- Outer side and top of the frame that carries a rover's left track gear.
- Datum: middle hinge axis at the frame's outer face; x rearward, z up, depth inward.
- Three 20 mm hinge pins at (−174, 26), (0, 0) and (174, 26). The front one brings up to 3.5 kN to this side.
- A 6 mm inner plate starts at depth 124, with slots 30.3 × 4.3 at x = ±60, z = 168. Bosses at x = ±145, z = 137 and 175 join it to the hull.
- Damper eyes at x = −98 and 123, z = 144, depth 64, between pairs of 4 mm lugs, 18.6 from centre to centre. The front damper pushes with 2.1 kN.
- Two 4 mm ribs, 14 deep and with 22.6 between them, are welded under the top from the front lugs to the rear ones. They take the dampers' moments off the top.
- Sprocket, 18 wide and 201 across its teeth, with its axis at z = 223, depth 64.
- A bearing bracket stands on two posts, 8 high, at z = 170, with M6 screws through them at x = ±51, depth 25.
- Mud and stones.
- 20 a year.

Side and top both carry load, so I make them from one piece: 4 mm S235, laser cut, with a single fold of 4 mm inner radius. The damper loads then pass from top to side through solid plate instead of a long weld. At the front hinge, 3.5 kN on 20 × 4 mm is 44 MPa of bearing pressure.

The top reaches across to the inner plate. Two 30 mm tabs enter its slots by 5 mm and set the frame square for welding. Slots of 8.3 × 4.3 mm locate the damper lugs.

The sprocket dips through a slot of 180 × 24 mm, which leaves 3 mm on each side and over 4 mm at the ends. The ribs below reach 0.7 mm past the slot's edges, so there the sprocket has 2.3 mm on each side. Two 8.75 mm holes take clinch nuts for the bracket, since a loose nut under the top would be hard to reach. The hinge holes are reamed in the welded frame, so all three pins line up.

The part in FreeCAD (millimetres):

```python
"""Left outer cheek. Its origin is the brief's datum and x runs rearward, but y is up and z outward, so depth is -z.
Hinge places and heights among the sizes are (x, z) on the whole rover, where the middle hinge lies at (6, 161)."""

import FreeCAD as App
import Part
from FreeCAD import Vector
from math import acos, atan2, cos, degrees, dist, radians, sin

PLATE, PLATE_BEND = 4, 4  # running gear plate and its inner bend radius
CLINCH_HOLE = 8.75
MIDDLE_X, HINGE_SPREAD, HINGE_Z = 6, 174, 187
MIDDLE_HINGE = (MIDDLE_X, 161)
FRONT_HINGE, REAR_HINGE = (MIDDLE_X - HINGE_SPREAD, HINGE_Z), (MIDDLE_X + HINGE_SPREAD, HINGE_Z)
FRAME_HALF, FRAME_TOP = 60, 331  # between the side frame's cheeks; its top face
INNER_PLATE = 6  # the inner cheek bends under the track's side loads
TAB_PLAY = 0.3
TOP_TAB, TOP_TAB_SPREAD = 30, 120  # locate the side frame's top in the inner cheek
MOUNT_SPREAD = 145
PIN_D = 20
FRONT_TILT = 18  # of the arm on the front hinge, which holds the front damper's lower eye; its sizes are (along it, above it) from that hinge
ROOT_HEIGHT = 44
LUG_REACH = 22
LUG_TAB = 8
EYE_WIDTH = 14
EYE_PLAY = 0.3
LUG_SPREAD = EYE_WIDTH + 2 * EYE_PLAY + PLATE
FORK_EYE = (88, 61)
ROOT_EYE = (68, ROOT_HEIGHT + LUG_REACH)
FRONT_DAMPER = (125, 24, 18, 35)
REAR_DAMPER = (150, 32, 4, 24)
SPROCKET_W = 18
BRACKET_BOLTS = 102
BRACKET_BOLT_AT = 39


def polar(radius, angle, centre=(0, 0)):
    return centre[0] + radius * cos(radians(angle)), centre[1] + radius * sin(radians(angle))


def seen_from(origin, point):
    return point[0] - origin[0], point[1] - origin[1]


def heading(vector):
    return degrees(atan2(vector[1], vector[0]))


def line(start, end):
    return Part.LineSegment(Vector(*start, 0), Vector(*end, 0)).toShape()


def arc(centre, radius, start, end):
    return Part.Arc(*(Vector(*polar(radius, a, centre), 0) for a in (start, (start + end) / 2, end))).toShape()


def normals(circles):
    """For each circle (x, y, r), the outward normal of the tangent that leads anticlockwise to the next."""
    return [heading(seen_from(a, b)) - degrees(acos(round((a[2] - b[2]) / dist(a[:2], b[:2]), 12))) for a, b in zip(circles, circles[1:] + circles[:1])]


def outline(circles):
    """The outline that wraps circles (x, y, r) anticlockwise; r is 0 at a sharp corner and negative in a hollow."""
    leaving = normals(circles)
    edges = []
    for k, (x, y, r) in enumerate(circles):
        arriving, following = leaving[k - 1], circles[(k + 1) % len(circles)]
        turn = (leaving[k] - arriving) % 360 if r > 0 else -((arriving - leaving[k]) % 360)
        if r:
            edges.append(arc((x, y), r, arriving, arriving + turn))
        start, end = polar(r, leaving[k], (x, y)), polar(following[2], leaving[k], following)
        if dist(start, end) > 1e-5:
            edges.append(line(start, end))
    return Part.Face(Part.Wire(edges))


def rounded(corners):
    """A polygon of corners (x, y) or (x, y, radius)."""
    if sum(a[0] * b[1] - a[1] * b[0] for a, b in zip(corners, corners[1:] + corners[:1])) < 0:
        corners = corners[::-1]
    circles = []
    for before, here, after in zip(corners[-1:] + corners[:-1], corners, corners[1:] + corners[:1]):
        arriving = heading(seen_from(before, here))
        turn = (heading(seen_from(here, after)) - arriving + 180) % 360 - 180
        r = (here[2] if len(here) > 2 else 0) * (1 if turn > 0 else -1)
        circles.append((*polar(r / cos(radians(turn / 2)), arriving + turn / 2 + 90, here), r))
    return outline(circles)


def sector(centre, inner, outer, start, end):
    """The section of one bend."""
    return Part.Face(Part.Wire([
        arc(centre, inner, start, end),
        line(polar(inner, end, centre), polar(outer, end, centre)),
        arc(centre, outer, end, start),
        line(polar(outer, start, centre), polar(inner, start, centre)),
    ]))


def grid(spread, centre=(0, 0)):
    """Four points on a rectangle, or two if one of its sides is 0."""
    return sorted({(centre[0] + i * spread[0] / 2, centre[1] + j * spread[1] / 2) for i in (-1, 1) for j in (-1, 1)})


def block(length, width, centre):
    """A plate-thick block on z = 0, centred in x and y."""
    return Part.makeBox(length, width, PLATE, Vector(centre[0] - length / 2, centre[1] - width / 2, 0))


def on_front_arm(point):
    """(x, z) of a point of the front arm."""
    return polar(point[1], 90 - FRONT_TILT, polar(point[0], 180 - FRONT_TILT, FRONT_HINGE))


def frame_eye(arm_eye, length, way):
    """Where a damper of that length meets its lugs under the side frame's top."""
    z = FRAME_TOP - PLATE - LUG_REACH
    return arm_eye[0] + way * (length ** 2 - (z - arm_eye[1]) ** 2) ** 0.5, z


FRONT_LOW_EYE, REAR_LOW_EYE = on_front_arm(ROOT_EYE), (REAR_HINGE[0] + FORK_EYE[0], REAR_HINGE[1] + FORK_EYE[1])
FRONT_TOP_EYE, REAR_TOP_EYE = frame_eye(FRONT_LOW_EYE, FRONT_DAMPER[0], 1), frame_eye(REAR_LOW_EYE, REAR_DAMPER[0], -1)
HINGES = [seen_from(MIDDLE_HINGE, p) for p in (FRONT_HINGE, MIDDLE_HINGE, REAR_HINGE)]
BRACKET_NUTS = grid((BRACKET_BOLTS, 0), (0, BRACKET_BOLT_AT - FRAME_HALF - PLATE))
FRAME_BELLY = [(*HINGES[0], 33), (-110, -157, -150), (0, 0, 38), (110, -157, -150), (*HINGES[2], 33)]
FRAME_WINDOW = [(-104, 44, 10), (0, -360, -398), (104, 44, 10), (0, 108, 30)]
LUG_SLOT = (LUG_TAB + TAB_PLAY, PLATE + TAB_PLAY)
TOP_TABS = grid((TOP_TAB_SPREAD, 0))

top, outer = FRAME_TOP - MIDDLE_HINGE[1], PLATE + PLATE_BEND
front, rear, width = -99, 120, 2 * FRAME_HALF + PLATE

cheek = outline([*FRAME_BELLY, (97, 129, -3), (rear, top - outer - 4, 0), (rear, top - outer, 0), (front, top - outer, 0), (-92, 149, -4), (-90, 126, -4)])
cheek = cheek.extrude(Vector(0, 0, -PLATE))
cheek = cheek.cut(outline(FRAME_WINDOW).extrude(Vector(0, 0, -PLATE)))
cheek = cheek.cut([Part.makeCylinder(PIN_D / 2, PLATE, Vector(x, y, -PLATE)) for x, y in HINGES])

# the bend is drawn with y and z as its axes and runs along x
bend = sector((top - outer, -outer), PLATE_BEND, outer, 0, 90).extrude(Vector(0, 0, rear - front))
bend.Placement = App.Placement(Vector(front, 0, 0), App.Rotation(Vector(1, 1, 1), 120))

# the top is drawn with x and z as its axes and its thickness runs down
horn = MOUNT_SPREAD + 12  # the top reaches out to the mounting bosses
deck = rounded([(front, -outer), (rear, -outer), (rear + 20, -outer - 6, 16), (rear + 20, 50 - width, 20), (horn, 14 - width, 8), (horn, -width),
                (-horn, -width), (-horn, 14 - width, 8), (front - 24, 50 - width, 20), (front - 24, -outer - 8, 16)])
deck = deck.extrude(Vector(0, 0, PLATE))
deck = deck.fuse([block(TOP_TAB, 2 * (INNER_PLATE - 1), (x, -width)) for x, _ in TOP_TABS])
openings = [block(*LUG_SLOT, p) for x, _ in (FRONT_TOP_EYE, REAR_TOP_EYE) for p in grid((0, LUG_SPREAD), (x - MIDDLE_X, -FRAME_HALF - PLATE))]
# the sprocket dips through
openings.append(rounded([(x, y, 4) for x, y in ((-90, -FRAME_HALF - PLATE - SPROCKET_W / 2 - 3), (90, -FRAME_HALF - PLATE - SPROCKET_W / 2 - 3),
                                                (90, -FRAME_HALF - PLATE + SPROCKET_W / 2 + 3), (-90, -FRAME_HALF - PLATE + SPROCKET_W / 2 + 3))]).extrude(Vector(0, 0, PLATE)))
openings += [Part.makeCylinder(CLINCH_HOLE / 2, PLATE, Vector(x, y, 0)) for x, y in BRACKET_NUTS]
deck = deck.cut(openings)
deck.Placement = App.Placement(Vector(0, top, 0), App.Rotation(Vector(1, 0, 0), 90))

result = cheek.fuse([bend, deck]).removeSplitter()
Part.show(result)
```
